Please design the seat that carries a gear rack on top of a welded frame beam. The beam is a hollow section, 200 wide with a 5 mm wall, and won't be flat after welding.

The rack is 29 x 29 mm and 2,450 long, with its teeth facing sideways. Take its plain back face as datum. Twenty M8 cap screws go down through it, 9 mm from that face, the first 61.3 mm from the end and then every 122.5 mm. They reach 9.5 mm below the rack. Two equal seats, end to end, carry the rack; you're designing one.

The pinion pushes along the rack with up to 3.6 kN, in both directions, and pushes it away from the teeth with 1.3 kN. The rack must lie straight enough for 0.1 mm of backlash along its whole length. The hall is dusty. We need 120 a year.

The beam can't be trusted for straightness, so the seat has to be machined after it is welded on. That makes this a plain S235 flat, sawn to 1,225 mm, half the rack, with its seat, shoulder and threads cut on the gantry mill.

The pad is 28 wide and 10 thick at the seat. The screws reach 9.5 mm into it, so they find all their thread in the pad, and the tap can run on into the beam's wall.

Along the back edge a shoulder 6 wide stands 4 mm above the seat. The rack's back face is pushed against it, which makes the rack straight without measuring and takes the 1.3 kN that the teeth push sideways. The 3.6 kN along the rack is left to friction: twenty screws at only 10 kN each and a friction of 0.1 hold 20 kN.

Ten M8 holes follow the rack's pitch. The toothed side overhangs the pad by 7 mm.

CAD program (CadQuery, mm):

```python
"""Rack pad. y = 0 is the line of the screws, so the rack's back face lies at y = -9; z = 0 is the top of the beam."""

import math
import cadquery as cq

SHOULDER = 4
MODULE = 3
RACK_TEETH = 260
RACK_PAD_T = 10
RACK_PAD_YS = (-6, 22)
RACK_HOLE_Y = 9
RACK_L = RACK_TEETH * MODULE * math.pi
RACK_HOLES = [RACK_L * (k + 0.5) / 20 for k in range(20)]


def seat(ys, t, length, tap, xs, shoulder):
    """A pad along x with a datum shoulder at that y. Its holes run on into the tube's wall."""
    profile = [
        (ys[0], 0),
        (ys[1], 0),
        (ys[1], t),
        (shoulder, t),
        (shoulder, t + SHOULDER),
        (ys[0], t + SHOULDER),
    ]
    holes = cq.Workplane("XY").pushPoints([(x, 0) for x in xs]).circle(tap / 2).extrude(t)
    return cq.Workplane("YZ").polyline(profile).close().extrude(length).cut(holes)


result = seat([y - RACK_HOLE_Y for y in RACK_PAD_YS], RACK_PAD_T, RACK_L / 2, 8, RACK_HOLES[:len(RACK_HOLES) // 2], -RACK_HOLE_Y)
```
